- Two air streams, 490 m³/h each, enter the low space between a fan deck and a filter from opposite ends. This baffle hangs under the deck's middle and spreads them over the filter as they meet.
- Datum: underside of the deck plates, at the middle of the unit.
- The plates offer flat surface from 77.5 to 318 mm either side of the middle.
- Between them is a bridge whose two flanges, 75 mm from the middle, reach 33 mm down.
- Two beams run lengthwise; their inner faces are 220 mm either side of the centre line.
- The filter's frame lies 70 mm down and must not be touched.
- Load: own weight and slight air forces. The deck carries a fan turning at 19.2 Hz and must be kept light to stay stiff enough.
- Air at 5 to 40 °C, day and night.
- 1,500 a year.

Air leaves through the filter all the way along, so less and less flows on towards the middle. A shallow V narrows the passage to suit: from 70 mm under the deck to 13 mm over the filter's frame at the point.

The V is 420 mm long and 56 mm deep. The depth comes from the bridge: 75 mm from the middle the sheet lies 56 x (1 - 75/210) = 36 mm down, 3 mm below the bridge's flanges. A V only 50 mm deep would be at 32 mm there and hit them.

Its width of 436 mm leaves 2 mm to each beam. A 20 mm flange at each end lies flat under the deck plates and takes two blind rivets, 10 mm from the edge.

It carries nothing but itself, so 1 mm aluminium 5052-H32 is enough. It weighs about 0.55 kg, where steel would hang 1.6 kg on the deck. Three straight folds after laser cutting make the shape without a press tool.

The model, in CadQuery:

```python
"""Vee baffle."""

from math import atan2, cos, tan
import cadquery as cq

SHEET, BEND_R = 1, 1
RIVET_HOLE = 3.3
BEAM_Y = 240
BEAM_W = 40
SPAN = 2 * BEAM_Y - BEAM_W - 4  # what lies between the beams
VEE_W, VEE_H, VEE_LIP = 420, 56, 20

x = VEE_W / 2
slope = atan2(VEE_H, x)
x_under = x + SHEET * tan(slope / 2)
z_under = -VEE_H - SHEET / cos(slope)

baffle = (
    cq.Workplane("XZ")
    .polyline([
        (x + VEE_LIP, 0),
        (x, 0),
        (0, -VEE_H),
        (-x, 0),
        (-x - VEE_LIP, 0),
        (-x - VEE_LIP, -SHEET),
        (-x_under, -SHEET),
        (0, z_under),
        (x_under, -SHEET),
        (x + VEE_LIP, -SHEET),
    ])
    .close()
    .extrude(SPAN / 2, both=True)
)

# Bends: inner radius on one face of the sheet, inner radius + sheet on the other
for bend_x, bend_z, radius in [
    (x, 0, BEND_R + SHEET),
    (x_under, -SHEET, BEND_R),
    (0, -VEE_H, BEND_R),
    (0, z_under, BEND_R + SHEET),
    (-x, 0, BEND_R + SHEET),
    (-x_under, -SHEET, BEND_R),
]:
    baffle = baffle.edges(
        cq.selectors.NearestToPointSelector((bend_x, 0, bend_z))
    ).fillet(radius)

# Rivet holes in the lips
baffle = (
    baffle.copyWorkplane(cq.Workplane("XY"))
    .rarray(VEE_W + VEE_LIP, SPAN - 140, 2, 2)
    .hole(RIVET_HOLE)
)

result = baffle
```
